Background: three free-running rollers press each rubber belt of a crawler on the hull. The frame has no room for seals beside them.
- Fixed stainless axle, 15.85 mm diameter, between two cheeks 60 mm apart. At the rearmost roller the flanges of two steel sleeves, 18 mm in diameter with a 0.3 mm chamfer, take the cheeks' place.
- The axle is 35 mm above the belt's inner face.
- Steel clips, 20 mm wide, run along the belt's middle. The teeth of a neighbouring wheel, 18 mm wide, swing through the same middle plane and come within 31 mm of the roller's axis.
- Guide rails stand beside it, from 26 mm off the middle outward, up to 12 mm below the axis; they end 14 mm fore and aft of it.
- Load up to 1 kN at a belt speed of 0.17 m/s.
- It runs in sea water with no greasing.
- 60 a year.

Without seals or grease, a ball bearing would soon rust or fill with grit. Acetal runs directly on a stainless axle and is wetted by the sea, so the roller is its own bearing. It is turned from rod and reamed to 16 mm.

The pressure is low: 1,000 / (15.85 x 59) = 1.1 MPa. At the bore the speed is only 0.17 x 8 / 35 = 0.04 m/s.

The axle's height gives a 70 mm diameter. Two rims, each 12 mm wide, carry the rubber. Between them a 24 mm groove goes down to a 26 mm core, which lets the clips and the wheel's teeth pass. The rims end 24 mm from the middle, 2 mm short of the guides.

The core goes on past the rims to a length of 59 mm. It keeps the roller central between the cheeks with 1 mm of play, and gives the bore its full length.

At the rearmost roller, sleeve flanges of 18 mm give the core too little to run against: its bore opens to 17 mm at the chamfer, and those flanges are flat only to 17.4 mm, which leaves a ring 0.2 mm wide. The sleeves' designer is therefore asked for flanges of 24 mm, with the same chamfer; the ring is then 3.2 mm wide. They reach 12 mm from the axis, so they fit between the guides' ends, 14 mm away, and the 26 mm core covers them without any change to the roller.

CAD program (FreeCAD, mm):

```python
"""Roller. Runs wet on its axle; the groove lets the clips and the sprockets' teeth pass, and the guides pass beside it."""

import FreeCAD as App
import Part
from FreeCAD import Vector

LEAD_IN = 0.5
ROLLER_D = 70
ROCKER_GAP = 60
ROLLER_L = ROCKER_GAP - 1
ROLLER_W = 48
ROLLER_BORE = 16
ROLLER_GROOVE = (26, 24)


def turned(*corners):
    """Half section of a turned piece through corners (diameter, z) or (diameter, z, chamfer)."""
    points, line = [Vector(c[0] / 2, 0, c[1]) for c in corners], []
    for k, corner in enumerate(corners):
        ways = [(points[j % len(points)] - points[k]).normalize() for j in (k - 1, k + 1)]
        line += [points[k] + way * corner[2] for way in ways] if len(corner) > 2 else [points[k]]
    return Part.Face(Part.makePolygon(line + line[:1]))


half, rim, (hub, width) = ROLLER_L / 2, ROLLER_W / 2, ROLLER_GROOVE
side = lambda s: [(ROLLER_BORE, s * half, LEAD_IN), (hub, s * half), (hub, s * rim), (ROLLER_D, s * rim, 1.5), (ROLLER_D, s * width / 2), (hub, s * width / 2)]
roller = turned(*side(-1), *side(1)[::-1]).revolve(Vector(0, 0, 0), Vector(0, 0, 1), 360)

result = roller
Part.show(result)
```
